This shaft carries one wheel of a 684 kg laden outdoor carrier and is driven by a chain.

Datum: back face of the outer bearing's inner ring, z toward the wheel.

- Two taper roller bearings, bore 40 mm; the inner one's back face is at z = −97.5. A 17 mm ring and an M40 x 1.5 lock nut, 11 mm long, follow it and set the play.
- A seal runs on 50 mm diameter from z = 2 to 10 and is pushed on from the wheel's end.
- Wheel hub: 1:10 taper bore, 40 mm wide end at z = 18.25, narrow end at 65.25. It draws on by up to 1.2 mm. Its bore has a 0.5 mm lead-in at the wide end.
- Sprocket: the same taper, 37 mm at −128.75, narrow end at −176.75.
- Each has a 10 x 8 x 40 mm key and is drawn on by an M16 screw and a disc.
- Loads: 540 N m bending at z = 0; chain pull 6.2 kN at z = −171 with 620 N m torque.
- 240 a year.

One of the most stressed places is the relief behind the lock nut's thread, where the shaft is 37.5 mm thick. Chain pull bends it with 6.2 kN × 61 mm = 380 N m, or 73 MPa. The torque adds 60 MPa of shear, and together they make about 127 MPa. At z = 0 the wheel's bending gives 86 MPa, or 121 with the same torque. These sums leave out the notches. Sharp inner corners in the relief would raise the stress many times over, and cracks could start there in hardening and in service, so both corners have a radius of 0.8 mm. Handbook factors for such a groove are about 3 in bending and 2 in torsion. That makes 220 and 120 MPa, or about 300 together, and the collar's root at z = 0 stays below that. Hardened 42CrMo4 yields at 650 MPa or more, and in this size it bears about 350 MPa of bending that reverses at every turn. So it has reserve for both places, and it also gives a hard running face for the seal.

One collar, 50 mm across, serves as the bearing's shoulder and the seal's track. Its outer end tapers to 46.4 mm so that the seal's lip slides on unharmed.

Between the bearing seats the shaft drops to 39 mm, so the inner rings are pressed over short lengths only. Two millimetres stay between hub and collar, of which the collar's root radius takes one. Drawn on by the full 1.2 mm, the hub still stands 0.8 mm off the collar, and the lead-in of its bore clears the radius. Both shaft ends stop 1.5 mm inside their hubs, so the discs clamp the hubs and not the shaft.

It is turned from bar; the keyways are milled, and the seats and tapers ground after hardening.

The part in CadQuery (millimetres):

```python
"""Axle."""

import math
import cadquery as cq

TAP_DRILL = {3: 2.5, 5: 4.2, 6: 5, 8: 6.8, 10: 8.5, 16: 14}
TRACK = 1144
RIM_OFFSET = 12
BEARING_BORE = 40
BEARING_T = 19.75
INNER_CUP_X, OUTER_CUP_X = 424, 482  # where the bearings' outer rings seat; sizes named _X run outward from the vehicle's middle plane
SEAL_D = 50
SEAL_NOSE_D = 46.4
SEAL_LEAD_L = 5
SLEEVE_L = 17
AXLE_WAIST_D, AXLE_RELIEF_D, AXLE_RELIEF_W, AXLE_RELIEF_R, AXLE_SEAT_L, AXLE_ROOT_R = 39, 37.5, 3, 0.8, 22, 1
TAPER, SPROCKET_TAPER_D, HUB_TAPER_D, TAPER_KEY_AT = 1 / 10, 37, 40, 23  # diameters at the hubs' wide ends, and the keys' middles
SPROCKET_SPARE, HUB_SPARE = 1, 2  # free taper beyond the wide ends, into which the screws draw them; the hub's includes the collar's root
HUB_FROM_X = 520
PILOT_L = 7
CLAMP_GAP = 1.5
END_THREAD, END_TAP_L, END_DRILL_L, CENTRE_D = 16, 32, 40, 18  # tapped centre holes in the shafts' ends
JOURNAL_D = 40.015
LEAD_IN = 1
AXLE_KEY = (10, 8, 40)
KEYWAY_R = 0.5
KEY_DEPTH = {10: (5, 3.3), 6: (3.5, 2.8)}  # DIN 6885 keyways in shaft and hub
RIM_FACE_X = TRACK / 2 - RIM_OFFSET
HUB_TO_X = RIM_FACE_X + PILOT_L
COLLAR_X = OUTER_CUP_X + BEARING_T
SLEEVE_X = INNER_CUP_X - BEARING_T - SLEEVE_L
SPROCKET_X = 325
SPROCKET_L = 48


def rounded(corners):
    """An outline through corners (x, y) or (x, y, radius)."""
    points = [c[:2] for c in corners]
    outline = cq.Sketch().polygon([*points, points[0]])
    for x, y, radius in (c for c in corners if len(c) == 3):
        outline = outline.reset().vertices(cq.selectors.NearestToPointSelector((x, y, 0))).fillet(radius)
    return outline.reset()


def drill_point(diameter, angle):
    return diameter / 2 / math.tan(math.radians(angle / 2))


def keyway_in_shaft(key, shaft_d, z):
    """Closed keyway on the +x side of a shaft along z, with its floor's edges rounded."""
    floor = shaft_d / 2 - KEY_DEPTH[key[0]][0]
    return (
        cq.Workplane("YZ", origin=(floor, 0, z))
        .slot2D(key[2], key[0], 90)
        .extrude(key[1])
        .faces("<X")
        .edges()
        .fillet(KEYWAY_R)
    )


AXLE_FROM, AXLE_TO = SPROCKET_X + CLAMP_GAP - COLLAR_X, HUB_TO_X - CLAMP_GAP - COLLAR_X
SPROCKET_SEAT, HUB_SEAT = SPROCKET_X + SPROCKET_L - COLLAR_X, HUB_FROM_X - COLLAR_X  # where the hubs' wide ends lie on the axle
AXLE_NECK, AXLE_COLLAR_L = SPROCKET_SEAT + SPROCKET_SPARE, HUB_SEAT - HUB_SPARE
AXLE_THREAD = (AXLE_NECK + (BEARING_BORE - SPROCKET_TAPER_D) / 2, SLEEVE_X + 2 - COLLAR_X)
AXLE_KEYS = [(AXLE_KEY, SPROCKET_TAPER_D - TAPER * TAPER_KEY_AT, SPROCKET_SEAT - TAPER_KEY_AT), (AXLE_KEY, HUB_TAPER_D - TAPER * TAPER_KEY_AT, HUB_SEAT + TAPER_KEY_AT)]
AXLE_INNER_SEAT = (AXLE_THREAD[1] + AXLE_RELIEF_W, INNER_CUP_X + 2 - COLLAR_X)


def on_taper(z):
    """Radius and height of the axle's taper at that height: the sprocket's below the collar, the hub's above it."""
    diameter = SPROCKET_TAPER_D - TAPER * (SPROCKET_SEAT - z) if z < 0 else HUB_TAPER_D - TAPER * (z - HUB_SEAT)
    return diameter / 2, z


def axle_outline():
    """Radius and height from the sprocket's end to the wheel's; the outer bearing's cone bears on the collar at z = 0."""
    nut, relief, seat, waist, collar = (d / 2 for d in (BEARING_BORE, AXLE_RELIEF_D, JOURNAL_D, AXLE_WAIST_D, SEAL_D))
    c = LEAD_IN
    return [
        (on_taper(AXLE_FROM)[0] - c, AXLE_FROM), on_taper(AXLE_FROM + c), on_taper(AXLE_NECK),
        (nut, AXLE_THREAD[0]), (nut, AXLE_THREAD[1]),
        (relief, AXLE_THREAD[1], AXLE_RELIEF_R), (relief, AXLE_INNER_SEAT[0], AXLE_RELIEF_R),  # relief behind the lock nut's thread
        (seat, AXLE_INNER_SEAT[0]), (seat, AXLE_INNER_SEAT[1]),
        (waist, AXLE_INNER_SEAT[1] + 2 * c), (waist, -AXLE_SEAT_L - 2 * c),
        (seat, -AXLE_SEAT_L), (seat, 0, AXLE_ROOT_R),
        (collar, 0), (collar, AXLE_COLLAR_L - SEAL_LEAD_L), (SEAL_NOSE_D / 2, AXLE_COLLAR_L),
        (*on_taper(AXLE_COLLAR_L), AXLE_ROOT_R),
        on_taper(AXLE_TO - c), (on_taper(AXLE_TO)[0] - c, AXLE_TO),
    ]


def end_hole(z, way):
    """Tapped centre hole in a shaft's end, drilled along way."""
    core, major = TAP_DRILL[END_THREAD] / 2, END_THREAD / 2
    section = [(0, 0), (CENTRE_D / 2, 0), (major, drill_point(CENTRE_D - END_THREAD, 60)), (major, END_TAP_L), (core, END_TAP_L), (core, END_DRILL_L),
               (0, END_DRILL_L + drill_point(2 * core, 140))]
    return (
        cq.Workplane("XZ")
        .polyline([(r, z + way * depth) for r, depth in section])
        .close()
        .revolve(360, (0, 0, 0), (0, 1, 0))
    )


axle = (
    cq.Workplane("XZ")
    .placeSketch(rounded([(0, AXLE_FROM), *axle_outline(), (0, AXLE_TO)]))
    .revolve(360, (0, 0, 0), (0, 1, 0))
    .cut(end_hole(AXLE_FROM, 1))
    .cut(end_hole(AXLE_TO, -1))
)
for key, diameter, z in AXLE_KEYS:
    axle = axle.cut(keyway_in_shaft(key, diameter, z))

result = axle
```
